When a robot joint loses power, a sprung pin drops into this wheel and stops the motor shaft.
- Shaft: 24.96 mm across, up to 3,025 rpm. The wheel can turn on it.
- Friction linings: 25.4 to 36 mm across, bonded to both faces. Clamped between steel faces, they drive the wheel and slip at 1.35 to 1.8 N m.
- Pin: hardened, 4 mm, moving radially. Drawn back, its tip is 23.6 mm from the axis; fully dropped, 20.4 mm. It weighs 4 g and its spring pushes with 1.5 N.
- The pin must catch at full speed, and the wheel must not push it out again.
- From rest, the shaft may turn 100° at most before it is caught.
- Quantity: 6,000 a year.

How many teeth the wheel may have depends on how fast the pin falls. Four teeth, each 16° wide at the tip, leave the 4 mm pin a free gap of 64°, which passes in 3.5 ms at 3,025 rpm. In that time 1.5 N moves 4 g by 2.3 mm, past the 0.6 mm clearance and the tooth's 0.8 mm rounded corner. Six teeth would leave 1.9 ms and 0.7 mm, and the pin would skip on the corners. Four also keep the shaft's free turn within 90°.

The tips lie at 23 mm radius and the roots at 19 mm. The flanks are slightly undercut, so a tip bears square on the pin's side and does not wedge it out. At 1.8 N m the tooth force is 78 N, or about 50 MPa at the root.

The wheel is blanked from 2 mm C45 sheet and hardened against the pin's blows. Its 25.2 mm bore lets it slip round the shaft.

CAD program (FreeCAD, mm):

```python
"""Large brake wheel."""

import math
import FreeCAD as App
import Part
from FreeCAD import Vector

TOOTH_HALF, TOOTH_UNDERCUT = 8, 0.4  # degrees: half of a brake tooth at its tip, and how far its root stands back from the pin


class Large:
    shaft_r = 12.5
    star_r, star_root, star_thickness, star_teeth = 23, 19, 2, 4
    pin_d = 4


LARGE = Large()


def polar(r, angle):
    return (r * math.cos(math.radians(angle)), r * math.sin(math.radians(angle)))


def brake_wheel_corners(m):
    """(x, y, radius) round the teeth. They are undercut: a tip bears square on the pin's side, and cannot push it out."""
    pitch, tip = 360 / m.star_teeth, 0.4 * m.star_thickness
    at_root, at_tip = (math.degrees(math.asin(m.pin_d / 2 / r)) for r in (m.star_root, m.star_r))
    root = TOOTH_HALF + at_tip - at_root - TOOTH_UNDERCUT
    tooth = [(m.star_root, -root, 0.8), (m.star_r, -TOOTH_HALF, tip), (m.star_r, TOOTH_HALF, tip), (m.star_root, root, 0.8),
             *((m.star_root, root + (pitch - 2 * root) * k / 4, 5) for k in (1, 2, 3))]
    return [(*polar(r, k * pitch + angle), corner) for k in range(m.star_teeth) for r, angle, corner in tooth]


def brake_wheel_bore(m):
    return 2 * m.shaft_r + 0.2


def rounded_polygon(corners):
    """Closed wire through (x, y, radius) corners, each rounded to its radius."""
    points = [Vector(x, y, 0) for x, y, _ in corners]
    arcs = []
    for i, (_, _, radius) in enumerate(corners):
        point = points[i]
        back = (points[i - 1] - point).normalize()
        ahead = (points[(i + 1) % len(points)] - point).normalize()
        half = back.getAngle(ahead) / 2
        setback = radius / math.tan(half)
        middle = point + (back + ahead).normalize() * (radius / math.sin(half) - radius)
        arcs.append((point + back * setback, middle, point + ahead * setback))
    edges = []
    for i, (start, middle, end) in enumerate(arcs):
        edges.append(Part.Arc(start, middle, end).toShape())
        edges.append(Part.LineSegment(end, arcs[(i + 1) % len(arcs)][0]).toShape())
    return Part.Wire(edges)


m = LARGE

outline = Part.Face(rounded_polygon(brake_wheel_corners(m)))
piece = outline.extrude(Vector(0, 0, m.star_thickness))
bore = Part.makeCylinder(brake_wheel_bore(m) / 2, m.star_thickness + 2, Vector(0, 0, -1))

result = piece.cut(bore)
Part.show(result)
```
